Each flank of a radio-controlled robot has a window in its aluminium rail. It must be closed against dirt thrown by the tyres, and a radio aerial has to work behind the closure. Two a year.

Datum: the window's centre on the rail's outer face; sizes in mm.

- Window: 98 long, 58 high, corners R8.
- Sheet ears of the floor and deck lie 35 below and 35 above the centre. They are 104 long, reach 18 out and can be drilled to suit.
- Screw heads on the rail leave 106 free lengthwise.
- A flat dipole aerial, 40 high and 8 wide, sticks inside, upright, 25 forward of the centre and at least 15 out from the rail. Its lead enters through the window.
- A name panel, 104 long, is glued to the outer face.
- Load: 300 N inward at the middle of the outer face.

The aerial rules out metal, so this is an ABS tray, routed from 20 mm plate because two pieces do not pay for a mould. It is 104 x 70 mm and fits between the ears. These are 70 apart too, so the height is routed to 70 +0/-0.2, and the screws draw the ears on to it.

The outer wall is 2 mm thick, which puts the aerial about 17 mm from the rail. The 3 mm rim bears on the rail all round the window.

A 3 mm rib crosses the middle, 20 mm deep, and bears above and below the window. Under 300 N it carries 300 x 58 / 4 = 4350 N mm; over 3 x 20² / 6 = 200 mm³ that is 22 MPa, about half of what ABS yields at. The thin wall on either side of the rib is weaker against a sharp corner.

Four 12 mm corner bosses are tapped M4 from the top and bottom edges, so screws through the ears hold the tray. The pockets' 5.5 mm corners suit the router's cutter.

CAD program (build123d, mm):

```python
"""Side guard. Lies on its outer face; its walls and rib bear on the rail all round the window."""

from build123d import *

M4 = 4
RAIL_H = 70
RAIL_Y = 117
GUARD_L, GUARD_Y = 104, 137
GUARD_W = GUARD_Y - RAIL_Y
GUARD_SCREW_X, GUARD_SCREW_Y = 45, 125
GUARD_WALL, GUARD_FLOOR, GUARD_BOSS, ROUTER_R = 3, 2, 12, 5.5
GUARD_THREAD = 15  # tapped right through each corner boss
PANEL_R = 1
ON_FLOOR = (Align.CENTER, Align.CENTER, Align.MIN)
SIDES = (-1, 1)  # both ways from the centre, in length and in height


def facing(origin, way, x_way=None):
    """The place whose z axis points along way."""
    return Location(Plane(origin, x_dir=x_way, z_dir=way))


def guard_pockets():
    """Middle, length and height of the four overlapping pockets that leave a guard its walls, its middle rib and its corner bosses."""
    rib, end = GUARD_WALL / 2, GUARD_L / 2
    halves = ((end - GUARD_WALL, RAIL_H - 2 * GUARD_BOSS), (end - GUARD_BOSS, RAIL_H - 2 * GUARD_WALL))
    return [(i * (rib + x) / 2, x - rib, height) for x, height in halves for i in SIDES]


def guard_tapped_holes():
    return [((i * GUARD_SCREW_X, j * RAIL_H / 2, GUARD_Y - GUARD_SCREW_Y), (0, -j, 0)) for i in SIDES for j in SIDES]


with BuildPart() as guard:
    with BuildSketch():
        RectangleRounded(GUARD_L, RAIL_H, PANEL_R)
    extrude(amount=GUARD_W)
    with BuildSketch(Plane.XY.offset(GUARD_FLOOR)):
        for x, length, height in guard_pockets():
            with Locations((x, 0)):
                RectangleRounded(length, height, ROUTER_R)
    extrude(amount=GUARD_W, mode=Mode.SUBTRACT)
    with Locations([facing(mouth, way) for mouth, way in guard_tapped_holes()]):
        Cylinder(M4 / 2, GUARD_THREAD, align=ON_FLOOR, mode=Mode.SUBTRACT)

result = guard.part
```
